A small ring seals each end of a chromatography column, around a porous screen.

- Room: a cup 6.0 mm across with a flat floor. The screen, 5.0 mm across and 0.5 mm thick, lies in its middle. The barrel's flat end, 5.96 mm across, closes the cup until it meets the screen, 0.5 mm above the floor.
- The ring must touch the barrel before the screen does, then leave no path round the screen for liquid or for 3 µm particles.
- The screen is pressed into the ring from the side facing the cup's floor, and the pair into the cup. They must stay there when the column is opened.
- Clamp force is 1.9 to 2.3 kN, shared with the screen's rim. Liquid pressure is up to 600 bar.
- Water, methanol and acetonitrile at 5 to 60 °C; nothing may leach into them.
- 40,000 a year, from a turning shop.

PTFE bears all three solvents and flows into small gaps. Its fault is creep, but here cup, barrel and screen enclose it. It cannot be injection moulded, so the ring is turned from sintered rod.

The ring is 6.05 mm outside and 4.95 mm inside, a 0.05 mm press on the diameter in the cup and on the screen. That holds the three together when the column is opened. Its height of 0.6 mm stands 0.1 mm proud of the screen, a squeeze of 17%.

On the face toward the cup's floor, both edges have lead-ins 0.15 mm wide and 0.3 mm high, so screen and cup slide on. A flat land of 0.25 mm remains between them. Lead-ins deducted, the ring has 4.9 mm³ for a room of π/4 x (6² - 5²) x 0.5 = 4.3 mm³, so the squeeze fills them. How well the stress lasts in the cold is still to be tested.

CAD program (build123d, mm):

```python
"""Sealing ring. The face toward the tube at the origin."""

from build123d import *

CUP_D = 6  # the adaptor's cup
SCREEN_D, SCREEN_T = 5, 0.5
RING_PRESS, RING_SQUEEZE = 0.05, 0.1  # on the diameter in the cup and on the screen; in height
RING_LEAD, RING_LEAD_L = 0.15, 0.3  # lead-ins for cup and screen, which the squeeze fills
RING_D, RING_BORE, RING_L = CUP_D + RING_PRESS, SCREEN_D - RING_PRESS, SCREEN_T + RING_SQUEEZE


def turned(*points):
    """Half section about Z from (diameter, z) corners."""
    with BuildSketch(Plane.XZ) as section:
        with BuildLine():
            Polyline([(d / 2, z) for d, z in points], close=True)
        make_face()
    return section.sketch


with BuildPart() as ring:
    revolve(turned((RING_BORE, 0), (RING_D, 0), (RING_D, RING_L - RING_LEAD_L), (RING_D - 2 * RING_LEAD, RING_L),
                   (RING_BORE + 2 * RING_LEAD, RING_L), (RING_BORE, RING_L - RING_LEAD_L)), Axis.Z)

result = ring.part
```
